Design the holder for two 18650 cells on a robot car, lying side by side across its rear. Protected cells up to 18.8 x 70 mm must fit as well as plain ones. Pupils change them by hand, and they must stay in when the car is turned over.

Datum: deck top below the holder's middle; x to the car's left, y to the rear.
- M2.5 countersunk screws at (0, ±10), with nuts under the deck.
- Screw tips stand 1.7 mm out of the deck at (±36.6, -7.3).
- Wheels turn beyond x = ±40.1. The deck ends at y 21.3.
- Contacts, one spring and one stud at each end: the spring closes to 1.2 mm and the stud is 1.2 mm high. Each is riveted with a 3 mm eyelet on its cell's axis; the eyelets stand 0.6 mm out at the ends.
- Two leads leave below the holder at its right end, toward the front.

The cells weigh 90 g together. 3,000 a year.

Length is the tight direction. A 70 mm cell, a stud and a closed spring need 72.4 mm. With 1.5 mm end walls, 76 mm outside leaves 73 mm inside, and the eyelets still clear the wheels by about 1.5 mm.

ABS suits it, as the sides have to spring. Four clips lean 1.3 mm in over the cells. A large cell must push its clips out by about 1.2 mm to pass, which holds it when the car is upside down. Windows in the floor let the mould form the clips' undersides, so no lifters are needed.

A low divider separates the cells. It stops short of both end walls to let the wires by, and dips in the middle so that fingers reach the cells.

Feet 2.2 mm high lift the floor over the screw tips and leave room for the leads, which drop through a slot at the right end. The two feet under the screws are wider and take the clamping.

Inside corners are rounded by 0.6 to 0.8 mm, so that a knock finds no notch. The corners of the four windows are rounded by 0.6 mm too: sharp ones would be notches just where the springing sides join the floor. Each window runs 0.6 mm further at both ends for this, so that the rounds stay clear of the clips and the mould still forms their whole undersides.

The part in CadQuery (millimetres):

```python
"""Cell holder. z = 0 is the underside of its floor, 2.2 above the deck."""

import math

import cadquery as cq

DRAFT = 1
FINE_DRAFT = 0.55
SUNK_BOLT = (2.5, 8)
BOLT_HEAD_H = 1.5
BOLT_CLEAR = 2.9
BOLT_SINK = SUNK_BOLT[0] + 2 * BOLT_HEAD_H
HOLDER_L = 76
HOLDER_W = 41.4
HOLDER_H = 18.4
HOLDER_FEET = 2.2
HOLDER_FLOOR, HOLDER_END, HOLDER_SIDE, DIVIDER_T, DIVIDER_H = 1.6, 1.5, 1.2, 1.1, 10.5
HOLDER_SHOULDER, HOLDER_BLEND, HORN_BLEND = 3.5, 1, 4
HOLDER_FILLET, DIVIDER_FILLET = HOLDER_FLOOR / 2, 0.6  # half a wall in the inside corners, so that a knock finds no notch
HOLDER_BILGE = HOLDER_FILLET + HOLDER_SIDE  # the round under each side, which keeps the wall even
CLIP_WINDOW_FILLET = 0.6  # where the springing sides join the floor; the windows are longer by it at each end, to keep the rounds clear of the clips
BAY_Y, CELL_Z = 10, 11
SIDE_H, SIDE_NOTCH_H, CLIP_H, CLIP_IN, CLIP_SPAN = 13.7, 12, 16.4, 1.3, (10.5, 29)
EYELET_D = 3
HOLDER_LEAD_HOLE, HOLDER_LEAD_SLOT = (-34.5, -5), (3.2, 7)
PITCH = 2.54
HOLDER_INSIDE = HOLDER_L / 2 - HOLDER_END


def row(count, at=(0, 0), along="x", pitch=PITCH):
    """Evenly spaced points about a middle."""
    steps = [(k - (count - 1) / 2) * pitch for k in range(count)]
    return [(at[0] + d, at[1]) if along == "x" else (at[0], at[1] + d) for d in steps]


def profile(points, plane="XZ"):
    """A closed outline of straight lines; on the default plane the points are (x, height). A third number rounds that corner."""
    outline = cq.Sketch().polygon([point[:2] for point in points] + [points[0][:2]])
    for x, y, radius in (point for point in points if len(point) == 3):
        outline = outline.reset().vertices(cq.selectors.NearestToPointSelector((x, y, 0))).fillet(radius)
    return cq.Workplane(plane).placeSketch(outline.reset())


def mirrored(points):
    """A half outline, and its image across x = 0."""
    return points + [(-x, *rest) for x, *rest in reversed(points)]


def clip_window(side, end):
    """The opening in the floor under a clip, through which the mould forms the clip's underside"""
    wall, start, length = HOLDER_W / 2 - HOLDER_SIDE, CLIP_SPAN[0] - 2.4 - CLIP_WINDOW_FILLET, CLIP_SPAN[1] - CLIP_SPAN[0] + 3.7 + 2 * CLIP_WINDOW_FILLET
    section = [(wall + 0.15, 0), (wall + 0.01, SIDE_H), (wall - CLIP_IN, CLIP_H - 0.9), (wall - CLIP_IN - 1.1, 0)]
    span = [(start, 0), (start + length, 0), (start + length - 0.9, CLIP_H), (start + 0.9, CLIP_H)]
    return (
        profile([(side * y, z) for y, z in section], "YZ")
        .extrude(HOLDER_L, both=True)
        .intersect(profile([(end * x, z) for x, z in span]).extrude(HOLDER_W, both=True))
        .edges()
        .filter(lambda e: HOLDER_FLOOR < e.Center().z < SIDE_H - 1)  # the four upright edges
        .fillet(CLIP_WINDOW_FILLET)
    )


wall, (near, far) = HOLDER_W / 2 - HOLDER_SIDE, CLIP_SPAN
windows = [clip_window(s, e) for s in (1, -1) for e in (1, -1)]

# the end walls have round shoulders and a blended edge, and the sides are rounded underneath
holder = (
    cq.Workplane("XY")
    .rect(HOLDER_L + 0.4, HOLDER_W + 0.4)
    .extrude(HOLDER_H, taper=FINE_DRAFT)
    .edges("|X and >Z")
    .fillet(HOLDER_SHOULDER)
    .edges("|X and <Z")
    .fillet(HOLDER_BILGE)
    .edges()
    .filter(lambda e: abs(e.Center().x) > HOLDER_INSIDE)
    .fillet(HOLDER_BLEND)
)

# the bays widen upwards, so they are drawn from their mouth and turned over
flare = 2 * HOLDER_H * math.tan(math.radians(FINE_DRAFT))
bays = (
    cq.Workplane("XY")
    .rect(2 * HOLDER_INSIDE - 0.12 + flare, 2 * wall - 0.26 + flare)
    .extrude(HOLDER_H, taper=FINE_DRAFT)
    .rotate((0, 0, 0), (1, 0, 0), 180)
    .translate((0, 0, HOLDER_FLOOR + HOLDER_H))
    .edges("not >Z")
    .fillet(HOLDER_FILLET)
)
holder = holder.cut(bays)

edge = [(near - 2, SIDE_H), (far + 0.5, SIDE_H), (far + 1.3, SIDE_NOTCH_H, 1.5), (HOLDER_INSIDE - 0.2, SIDE_NOTCH_H, 2.5), (HOLDER_INSIDE + 0.15, HOLDER_H + 1)]
holder = holder.cut(profile(mirrored(edge)).extrude(HOLDER_W, both=True))

section = [(wall - 0.05, SIDE_H - 0.5), (HOLDER_W / 2 - 0.05, SIDE_H - 0.5), (HOLDER_W / 2 - 0.08, SIDE_H + 0.3), (wall - 0.3, CLIP_H, 0.8), (wall - CLIP_IN + 0.05, CLIP_H), (wall - CLIP_IN, CLIP_H - 0.9), (wall - 0.05, SIDE_H)]
span = [(near - 1.5, SIDE_H - 0.5), (far + 0.5, SIDE_H - 0.5), (far - 0.4, CLIP_H), (near + 0.6, CLIP_H)]
for s in (1, -1):
    for e in (1, -1):
        clip = (
            profile([(s * y, *rest) for y, *rest in section], "YZ")
            .extrude(HOLDER_L, both=True)
            .intersect(profile([(e * x, z) for x, z in span]).extrude(HOLDER_W, both=True))
        )
        holder = holder.union(clip)
for window in windows:
    holder = holder.cut(window)

# divider, which stops short of the end walls to let the wires by
dip = [(HOLDER_INSIDE - 7, DIVIDER_H, HORN_BLEND), (HOLDER_INSIDE - 3.5, CLIP_H + 0.1)]
divider = (
    cq.Workplane("XY", origin=(0, 0, HOLDER_FLOOR))
    .rect(2 * HOLDER_INSIDE - 3.4, DIVIDER_T + 0.1)
    .extrude(CLIP_H - HOLDER_FLOOR, taper=FINE_DRAFT)
    .cut(profile(mirrored(dip)).extrude(DIVIDER_T, both=True))
)
holder = (
    holder.union(divider)
    .edges(
        cq.selectors.BoxSelector(
            (-HOLDER_INSIDE + 1.5, -DIVIDER_T, HOLDER_FLOOR - 0.1),
            (HOLDER_INSIDE - 1.5, DIVIDER_T, HOLDER_FLOOR + 0.1),
        )
    )
    .fillet(DIVIDER_FILLET)
)

# feet, which lift the floor clear of the screw tips in the deck and of the leads
foot = cq.Solid.makeCone(1.3, 1.4, HOLDER_FEET, cq.Vector(0, 0, -HOLDER_FEET))
bolt_foot = cq.Solid.makeCone(2.9, 3, HOLDER_FEET, cq.Vector(0, 0, -HOLDER_FEET))
bolts = row(2, along="y", pitch=2 * BAY_Y)
holder = (
    holder.union(cq.Workplane("XY").rarray(HOLDER_L - 22, 2 * BAY_Y, 2, 2).eachpoint(lambda loc: foot.moved(loc)))
    .union(cq.Workplane("XY").pushPoints(bolts).eachpoint(lambda loc: bolt_foot.moved(loc)))
    .copyWorkplane(cq.Workplane("XY", origin=(0, 0, HOLDER_FLOOR)))
    .pushPoints(bolts)
    .cskHole(BOLT_CLEAR, BOLT_SINK, 90)
)

lead_slot = (
    cq.Workplane("XY", origin=(*HOLDER_LEAD_HOLE, 0))
    .placeSketch(cq.Sketch().rect(*HOLDER_LEAD_SLOT).vertices().fillet(1.2).reset())
    .extrude(HOLDER_FLOOR + HOLDER_FILLET, taper=-DRAFT)
)
eyelets = (
    cq.Workplane("YZ")
    .pushPoints(row(2, (0, CELL_Z), pitch=2 * BAY_Y))
    .circle(EYELET_D / 2 + 0.05)
    .extrude(HOLDER_L / 2 + 1, both=True)
)
holder = holder.cut(lead_slot).cut(eyelets)

result = holder
```
